This bracket holds a worm against its wheel in the pan and tilt drives of a camera head. The wheel's axis is the centre, and the mounting face is zero with the drive hanging below. The wheel is 52 mm over its tips and must pass through the bracket at assembly. The worm lies along x at y 32, 17 mm down, in two 19 mm flanged bearings whose flanges bear at x ±26. The face has M4 threads at (40, 6), (−36, 42) and (−39, 8), and a 3 mm dowel at (41, 16). A 7 mm eccentric bush with 0.5 mm throw on the third screw must shift the worm 0.25 mm each way. A motor plate is screwed to the +x side at y 48, 11.5 and 24.5 mm down. Thrust reaches 245 N. Room: 131 mm across, 33 mm deep. 300 a year.

The two bearing seats must line up, so both are reamed in one pass through a block milled from solid 6061. It has a 5 mm base and two ears 8 mm thick that reach 31 mm down. A 56 mm hole passes the wheel.

The block swings about the dowel in a 3.03 mm hole. The eccentric is 80 mm away along x and the worm's middle 41 mm, so a 0.5 mm throw moves the worm 0.5 × 41 / 80 = 0.26 mm. The other two screws have 5.5 mm holes to allow the swing. At (40, 6) that is ample, but the screw at (−36, 42) is 81 mm from the dowel, where full throw moves the block 0.5 × 81 / 80 = 0.51 mm. A 5 mm hole would leave only 0.5 mm round an M4 screw and nothing for errors of place; 5.5 mm leaves 0.75 mm, of which 0.24 mm is for those errors. A screw that far off centre would have its 7 mm head just at the hole's edge, so a washer 9 mm wide goes under each of the two heads. The bush sits in a slot 7 mm wide, lengthened by 1.5 mm along x, so it pushes only across the worm.

Thrust of 245 N acts 12 mm below the base. On an ear 35 mm wide that is about 8 MPa, so the mesh stays put. Two M3 threads in the +x ear hold the motor plate.

The model, in FreeCAD:

```python
"""Worm block."""

import FreeCAD as App
import Part
from FreeCAD import Vector

X, Z = Vector(1, 0, 0), Vector(0, 0, 1)
SIDES = (1, -1)  # +x, -x
WORM_BEARING = (6, 19, 6)
MODULE = 1
WHEEL_TEETH = 50
WORM_D = 14
WORM_Y, WORM_Z = (MODULE * WHEEL_TEETH + WORM_D) / 2, -17
EAR_IN, EAR_OUT, BLOCK_BASE, BLOCK_H = 18, 26, 5, 31
BLOCK_SCREWS = ((40, 6), (-36, 42))
ECCENTRIC_SCREW = (-39, 8)
PLATE_SCREWS = ((48, -11.5), (48, -24.5))
BLOCK_DOWEL, DOWEL_HOLE, SWING_HOLE, SEAT_LEAD_IN = (41, 16), 3.03, 5.5, 0.3  # the screws in the swing holes take washers
ECCENTRIC_D = 7
ECCENTRIC_THROW = 0.5


def drill(points, d, depth, out=Z):
    """Holes that go down from each place."""
    return [Part.makeCylinder(d / 2, depth, Vector(*p), out * -1) for p in points]


def prism(points, low, high, r):
    """An outline in a plane, extruded between two heights."""
    corners = [Vector(x, y, low) for x, y in points]
    outline = Part.makePolygon(corners + corners[:1])
    solid = Part.Face(outline).extrude(Vector(0, 0, high - low))
    upright = [e for e in solid.Edges if e.BoundBox.ZLength > (high - low) / 2]
    return solid.makeFillet(r, upright)


def slot(point, separation, d, depth):
    """A slot along x that goes down from point."""
    x, y = point
    a, r = separation / 2, d / 2
    p1, p2 = Vector(x - a, y - r, 0), Vector(x + a, y - r, 0)
    p3, p4 = Vector(x + a, y + r, 0), Vector(x - a, y + r, 0)
    outline = Part.Wire([
        Part.LineSegment(p1, p2).toShape(),
        Part.Arc(p2, Vector(x + a + r, y, 0), p3).toShape(),
        Part.LineSegment(p3, p4).toShape(),
        Part.Arc(p4, Vector(x - a - r, y, 0), p1).toShape(),
    ])
    return Part.Face(outline).extrude(Vector(0, 0, -depth))


body = prism([(46, 0), (46, 42), (30, 54), (-30, 54), (-46, 44), (-46, 0)], -BLOCK_BASE, 0, r=3)
ears = [
    Part.makeBox(EAR_OUT - EAR_IN, 35, BLOCK_H, Vector(x, 36.5 - 35 / 2, -BLOCK_H))
    for x in (EAR_IN, -EAR_OUT)
]
body = body.multiFuse(ears).removeSplitter()

cuts = drill([(0, 0, 0)], 56, BLOCK_H)
cuts += drill([(EAR_OUT, WORM_Y, WORM_Z)], WORM_BEARING[1], 2 * EAR_OUT, X)
for s in SIDES:
    cuts.append(Part.makeCone(
        WORM_BEARING[1] / 2 - 1,
        WORM_BEARING[1] / 2 + SEAT_LEAD_IN,
        1 + SEAT_LEAD_IN,
        Vector(s * (EAR_OUT - 1 - SEAT_LEAD_IN), WORM_Y, WORM_Z),
        X * s,
    ))
cuts += drill([(x, y, 0) for x, y in BLOCK_SCREWS], SWING_HOLE, BLOCK_BASE)
cuts += drill([(*BLOCK_DOWEL, 0)], DOWEL_HOLE, BLOCK_BASE)
cuts.append(slot(ECCENTRIC_SCREW, 3 * ECCENTRIC_THROW, ECCENTRIC_D, BLOCK_BASE))
cuts += drill([(EAR_OUT, y, z) for y, z in PLATE_SCREWS], 3, EAR_OUT - EAR_IN, X)
for c in cuts:
    body = body.cut(c)

result = body.removeSplitter()
Part.show(result)
```
